A robot's forearm is moved by a link whose eye swings through 95 degrees in a forked crank, and this pin joins them. Distances run from the eye's middle along the pin. The far fork arm spans +42 to +69 mm, with a 60 mm bore and six M8 threads on a 78 mm circle in its outer face. The near arm spans -69 to -41 mm, with a 35 mm bore. Two taper roller bearings of 45 mm bore fill -28 to +28 mm; a loose collar of 35 mm bore backs them on the near side, and a 1 mm shim on the far side sets their preload. The link pulls 18 kN at rest and 59 kN at most. The pin goes in from the far side and must come out the same way, with no access behind it. 600 a year.

Each seat is smaller than the one before it, so the pin slides in from one side: 60 mm in the far arm, 45 mm in the bearings, 35 mm in the near arm. It is turned from quenched and tempered 42CrMo4 bar and blackened.

Holding both ends keeps the bending low. At 59 kN the near arm takes about 30 kN, and the weakest section is the step to 35 mm: 30,000 x 26.5 / 4,210 = 189 MPa, or 58 MPa at rest. A sharp inside corner would raise the stress there about threefold, to some 570 MPa at the peak, and could start a fatigue crack. So that step has a 1 mm fillet, which holds the rise to about 2.2 times: 420 MPa at the peak and 130 MPa at rest, where the steel yields at about 650. Even if each cycle went from no pull to the peak, the stress would swing 210 MPa either side of a mean of 210; turned bar that bears about 300 MPa fully reversed, and breaks at 900, bears 300 x (1 - 210 / 900) = 230 there. The step lies 1 mm clear of the collar, so the fillet fits.

The 60 mm shoulder presses on the shim, bearings and collar when the flange is screwed down, so the shim's thickness sets the preload. That shoulder has a 1.5 mm fillet. The bearing seat is 0.02 mm oversize and the fork seats 0.04 mm under.

The flange is 96 mm across and 10 mm thick, with six screw holes. Two M8 threads between them jack the pin out.

The model, in CadQuery:

```python
"""Crank pin, along z from the near side to the far side; the middle of the link's eye lies at z = 104."""

import cadquery as cq

SLIP = 0.04
TIGHT = 0.02
ROOT_R = 1.5  # fillet at the shoulder of a pin
NOSE_R = 1  # fillet at the step to the near arm's seat; it takes up the room before the collar
SHIM = 1  # picked at assembly, to set the preload of the taper bearings
LINK_Y = 104
CRANK_NEAR = 35
CRANK_FAR = 173
LINK_PIN = 45
LINK_PIN_NECK = 60
LINK_PIN_BOLTS = 39
LINK_BEARING = 8  # back of each outer ring, from the middle
LINK_NEAR, LINK_FAR = LINK_Y - LINK_BEARING - 20, LINK_Y + LINK_BEARING + 20  # backs of the inner rings

# The link pulls 18 kN at rest and 59 kN at most.
lead = 1
nose_r = (35 - SLIP) / 2  # the weakest section
pin_r = (LINK_PIN + TIGHT) / 2
neck_r = (LINK_PIN_NECK - SLIP) / 2
flange_r = 96 / 2
z0 = CRANK_NEAR + 3
start = LINK_NEAR + 1
shoulder = LINK_FAR + SHIM
flange = CRANK_FAR
z1 = flange + 10

body = (
    cq.Workplane("XZ")
    .moveTo(0, z0)
    .lineTo(nose_r - lead, z0)
    .lineTo(nose_r, z0 + lead)
    .lineTo(nose_r, start - NOSE_R)
    .tangentArcPoint((nose_r + NOSE_R, start), relative=False)
    .lineTo(pin_r - lead, start)
    .lineTo(pin_r, start + lead)
    .lineTo(pin_r, shoulder - ROOT_R)
    .tangentArcPoint((pin_r + ROOT_R, shoulder), relative=False)
    .lineTo(neck_r - lead, shoulder)
    .lineTo(neck_r, shoulder + lead)
    .lineTo(neck_r, flange)
    .lineTo(flange_r - lead, flange)
    .lineTo(flange_r, flange + lead)
    .lineTo(flange_r, z1 - lead)
    .lineTo(flange_r - lead, z1)
    .lineTo(0, z1)
    .close()
    .revolve(360, (0, 0), (0, 1))
)

# Clearance holes for the M8 pin screws
screws = (
    cq.Workplane("XY", origin=(0, 0, z1))
    .polarArray(LINK_PIN_BOLTS, 30, 360, 6)
    .circle(9 / 2)
    .extrude(-12)
)

# Two M8 threads in the flange jack the pin out.
jacks = (
    cq.Workplane("XY", origin=(0, 0, z1))
    .polarArray(LINK_PIN_BOLTS, 0, 360, 2)
    .circle(8 / 2)
    .extrude(-13)
)

result = body.cut(screws).cut(jacks)
```
